This is the middle of a servo motor's housing. It holds the stator and carries its heat and torque to the end brackets. 20,000 a year. Distances run from the front joint face, angles as seen from the rear.

- Joint faces 72 mm apart; both brackets are 80 mm across.
- Front bracket's spigot 73.99 mm, rear one's 74.97 mm, each 2 long.
- Steel stator 75.09 mm across, 46 long, starting at 8.5. Its key is 3 wide and 1.2 high, at 22.5°.
- Four M4 tie screws on an 82 mm circle, at 60° and every 90° on.
- M6 socket heads, 10 across, on a 90 mm circle at 45°, reached from behind.
- On top, centred 12.5 left of the axis at 62: a power socket with a round-ended skirt of 16.1 x 6.2, and four M2 screws at 20.6 x 12.5.
- Earth tag on an M3 screw at radius 40.6 and 210°, below the rear face, wired from inside.
- 7.2 N m peak; frame up to 90 °C; indoor dust and splashes.

The section hardly changes over 72 mm and needs no draft, so I extrude 6063-T6, then bore, face and mill it, and paint the outside.

The 75 mm bore grips the stator by 0.09 mm. At 90 °C, 75 x 11e-6 x 70 = 0.06 mm of that goes and 0.03 mm stays. The front register is 74 mm, which leaves a 0.5 mm shoulder at 8.5 to stop the stack. The key's groove runs the full length, with 0.2 mm of play each side.

Walls are 2.5 mm at the flats and 1.25 mm between the bore and the 4.5 mm tie holes. The corner recesses have a radius of 5.5 mm, which clears the M6 heads by about half a millimetre.

A 16.3 x 6.4 mm window takes the socket's skirt. Two of the M2 holes break into the bore, so their screws need sealing. The earth tag sits in a pocket 5.5 mm deep that opens into the bore, so its wire needs no separate hole.

The model, in CadQuery:

```python
"""Frame. z = 0 is the front joint face, and z points to the rear.

FRAME_START, FRAME_END, STACK_START and BLOCK_AT count from the motor's mounting face, 11.5 in front of it.
"""

import math
import cadquery as cq

SIZE = 80
FLAT = 25.5  # half the width of a flat, between two corner recesses
RECESS_CORNER, RECESS_R = 26.7, 5.5  # clears an M6 socket head
FRAME_START = 11.5
FRAME_END = 83.5
FRAME_LENGTH = FRAME_END - FRAME_START
TIE_CIRCLE, TIE_ANGLE, TIE_HOLE = 82, 60, 4.5
LEAD_IN = 0.4
STACK_START = 20
STATOR_OD = 75
STATOR_KEY, STATOR_KEY_ANGLE, STATOR_KEY_PLAY = (3, 1.2), 22.5, 0.2  # width and height; it clocks the stack, and the potting resin poured in round the stator fills its play
FRONT_REGISTER = 74
YOKE = 33.2
EARTH_SCREW, EARTH_POCKET, EARTH_DEEP = (40.6, 210), (15, 6.6), 5.5  # radius and angle; a bare pocket in the frame's rear face
M3_TAP, M3_DRILL = 6.5, 8
BLOCK_X, BLOCK_AT = 12.5, 73.5
BLOCK_SCREWS = (20.6, 12.5)
M2_TAP = 5
M2_DRILL = 6.5
WINDOW, WINDOW_DEEP = (16.3, 6.4), 9.5  # through the frame


def polar(radius, angle):
    return radius * math.cos(math.radians(angle)), radius * math.sin(math.radians(angle))


def turned(x, y, angle):
    c, s = polar(1, angle)
    return x * c - y * s, x * s + y * c


def fourfold(corner):
    """One corner's (x, y) points, repeated round the square."""
    return [turned(x, y, 90 * k) for k in range(4) for x, y in corner]


def from_axis(edge):
    center = edge.Center()
    return math.hypot(center.x, center.y)


BODY_CORNERS = fourfold([(SIZE / 2, FLAT), (RECESS_CORNER, RECESS_CORNER), (FLAT, SIZE / 2)])
EARTH_SPOT = polar(*EARTH_SCREW)
STACK_SHOULDER = STACK_START - FRAME_START
FRAME_TOP = cq.Plane(origin=(-BLOCK_X, SIZE / 2, BLOCK_AT - FRAME_START), xDir=(-1, 0, 0), normal=(0, 1, 0))
EARTH_POCKET_AT = (EARTH_SPOT[0] + (EARTH_POCKET[0] - EARTH_POCKET[1]) / 2, EARTH_SPOT[1])  # it runs out into the bore

body = (
    cq.Workplane("XY")
    .polyline(BODY_CORNERS)
    .close()
    .extrude(FRAME_LENGTH)
    .edges("|Z")
    .filter(lambda e: from_axis(e) > 45)
    .fillet(0.5)
    .edges("|Z")
    .filter(lambda e: from_axis(e) < 40)
    .fillet(RECESS_R)
)

# the frame's groove for the stack's key
key_tip = STATOR_OD / 2 + STATOR_KEY[1] + STATOR_KEY_PLAY
groove = (
    cq.Workplane("XY")
    .box(key_tip - (YOKE + 2), STATOR_KEY[0] + 2 * STATOR_KEY_PLAY, FRAME_LENGTH, centered=(False, True, False))
    .edges("|Z and >X")
    .fillet(0.5)
    .translate((YOKE + 2, 0, 0))
    .rotate((0, 0, 0), (0, 0, 1), STATOR_KEY_ANGLE)
)

bore = (
    cq.Workplane("XZ")
    .moveTo(0, FRAME_LENGTH)
    .lineTo(STATOR_OD / 2 + LEAD_IN, FRAME_LENGTH)
    .lineTo(STATOR_OD / 2, FRAME_LENGTH - LEAD_IN)
    .lineTo(STATOR_OD / 2, STACK_SHOULDER + 0.9)
    .lineTo(STATOR_OD / 2 + 0.2, STACK_SHOULDER + 0.45)
    .lineTo(STATOR_OD / 2 + 0.2, STACK_SHOULDER + 0.2)
    .tangentArcPoint((STATOR_OD / 2, STACK_SHOULDER), relative=False)
    .lineTo(FRONT_REGISTER / 2, STACK_SHOULDER)
    .lineTo(FRONT_REGISTER / 2, LEAD_IN)
    .lineTo(FRONT_REGISTER / 2 + LEAD_IN, 0)
    .lineTo(0, 0)
    .close()
    .revolve(360, (0, 0, 0), (0, 1, 0))
)

ties = (
    cq.Workplane("XY")
    .polarArray(TIE_CIRCLE / 2, TIE_ANGLE, 360, 4)
    .circle(TIE_HOLE / 2)
    .extrude(FRAME_LENGTH)
)

window = cq.Workplane(FRAME_TOP).slot2D(*WINDOW).extrude(-WINDOW_DEEP)
block_taps = cq.Workplane(FRAME_TOP).rarray(*BLOCK_SCREWS, 2, 2).circle(1).extrude(-M2_TAP)  # M2
block_drills = cq.Workplane(FRAME_TOP).rarray(*BLOCK_SCREWS, 2, 2).circle(0.8).extrude(-M2_DRILL)

earth_pocket = (
    cq.Workplane("XY", origin=(*EARTH_POCKET_AT, FRAME_LENGTH))
    .slot2D(*EARTH_POCKET)
    .extrude(-EARTH_DEEP)
)
earth_floor = cq.Workplane("XY", origin=(*EARTH_SPOT, FRAME_LENGTH - EARTH_DEEP))
earth_tap = earth_floor.circle(1.5).extrude(-M3_TAP)  # M3
earth_drill = cq.Workplane("XY", origin=(*EARTH_SPOT, FRAME_LENGTH - EARTH_DEEP)).circle(1.25).extrude(-M3_DRILL)

result = (
    body.cut(groove)
    .cut(bore)
    .cut(ties)
    .cut(window)
    .cut(block_taps)
    .cut(block_drills)
    .cut(earth_pocket)
    .cut(earth_tap)
    .cut(earth_drill)
)
```
